- Holds a lead battery down in a robot that gets tilted and carried in a van.
- Battery: 5.3 kg, 181 long (x), 76 wide (y), 167 mm high. Datum: middle of its underside.
- Live terminals on top at x = ±75, y = 27, standing 6 mm high and bare.
- Two M5 threads in the base plate at x = ±108, y = 0. The battery's tray lies on this plate, 2 mm thick and with 5.5 mm holes over the threads; its surface is level with the battery's underside, and its sides keep the battery from sliding along y.
- A 3 mm foam pad lies between battery and strap and should be squeezed by 1 mm.
- Worst load: the battery's full weight, 52 N, if the robot is turned over.
- 10 a year.

A hat bent from 2 x 25 mm flat bar goes over the battery and needs only two screws. The underside of its top lies 169 mm up, 2 mm above the battery, which squeezes the 3 mm foam by the 1 mm asked. Its legs clear the battery's ends by 0.5 mm.

Upside down, each foot carries 26 N about 16 mm from its screw. That is 0.42 N m on the 13 mm³ left beside the screw's hole, or 32 MPa. The top bends more: 52 N spread over the 184 mm between the legs make about 1.2 N m in its middle, if the corners are taken as hinges. On the full strip's 17 mm³ that is 72 MPa, still under half of the 160 MPa at which 5052-H32 may yield. This alloy also takes the tight bends, 2 mm inside.

The terminals are the danger. At 25 mm wide the strap passes them with 14 mm to spare, and it is powder-coated so that a slipped lead doesn't find bare metal. The feet have 5.5 mm holes.

The part in FreeCAD (millimetres):

```python
"""Battery strap."""

import FreeCAD as App
import Part
from FreeCAD import Vector

SHEET_T = 2
CLEAR = {2: 2.4, 2.5: 2.9, 3: 3.4, 4: 4.5, 5: 5.5, 6: 6.6}  # ISO 273 clearance holes
BATTERY = (181, 76, 167)
STRAP_X = 108
STRAP_W = 25
GASKET_T = 3
FOAM_SQUEEZE = 1
STRAP_RISE = BATTERY[2] + GASKET_T - FOAM_SQUEEZE
Y = Vector(0, 1, 0)
Z = Vector(0, 0, 1)
SIGNS = (1, -1)


def bosses(d, length, places):
    """Cylinders that reach from each place along its -z."""
    return [Part.makeCylinder(d / 2, length, place, -Z) for place in places]


def outline(corners):
    """A closed XZ profile through (point, radius) corners; the last corner is sharp."""
    edges, start = [], corners[-1][0]
    for k, (p, r) in enumerate(corners):
        if not r:
            edges.append(Part.LineSegment(start, p).toShape())
            start = p
            continue
        back = (corners[k - 1][0] - p).normalize() * r
        ahead = (corners[k + 1][0] - p).normalize() * r
        middle = p + back + ahead - (back + ahead).normalize() * r
        edges.append(Part.LineSegment(start, p + back).toShape())
        edges.append(Part.Arc(p + back, middle, p + ahead).toShape())
        start = p + ahead
    return Part.Face(Part.Wire(edges))


def bent(path, thick, radius=None):
    """The section of a sheet along its middle line, bent at right angles; the inside radius is one thickness unless given."""
    points, radius = [Vector(x, 0, z) for x, z in path], radius or thick
    ways = [(b - a).normalize() for a, b in zip(points, points[1:])]
    normals = [way.cross(Y) * (thick / 2) for way in ways]
    shifts = [normals[0], *(m + n for m, n in zip(normals, normals[1:])), normals[-1]]
    left, right = [(points[0] + shifts[0], 0)], [(points[0] - shifts[0], 0)]
    for k in range(1, len(points) - 1):
        inner, outer = radius, radius + thick
        turns_left = ways[k - 1].cross(ways[k]).y < 0
        left.append((points[k] + shifts[k], inner if turns_left else outer))
        right.append((points[k] - shifts[k], outer if turns_left else inner))
    left.append((points[-1] + shifts[-1], 0))
    right.append((points[-1] - shifts[-1], 0))
    return outline(left + right[::-1])


STRAP_HALF = [(STRAP_X + 9, SHEET_T / 2), (BATTERY[0] / 2 + 0.5 + SHEET_T / 2, SHEET_T / 2), (BATTERY[0] / 2 + 0.5 + SHEET_T / 2, STRAP_RISE + SHEET_T / 2)]
STRAP_PATH = [*STRAP_HALF, *[(-x, z) for x, z in STRAP_HALF[::-1]]]
STRAP_HOLES = [Vector(s * STRAP_X, 0, SHEET_T) for s in SIGNS]

section = bent(STRAP_PATH, SHEET_T).translated(Y * (-STRAP_W / 2))
part = section.extrude(Y * STRAP_W)
part = part.cut(bosses(CLEAR[5], SHEET_T, STRAP_HOLES))

result = part
Part.show(result)
```
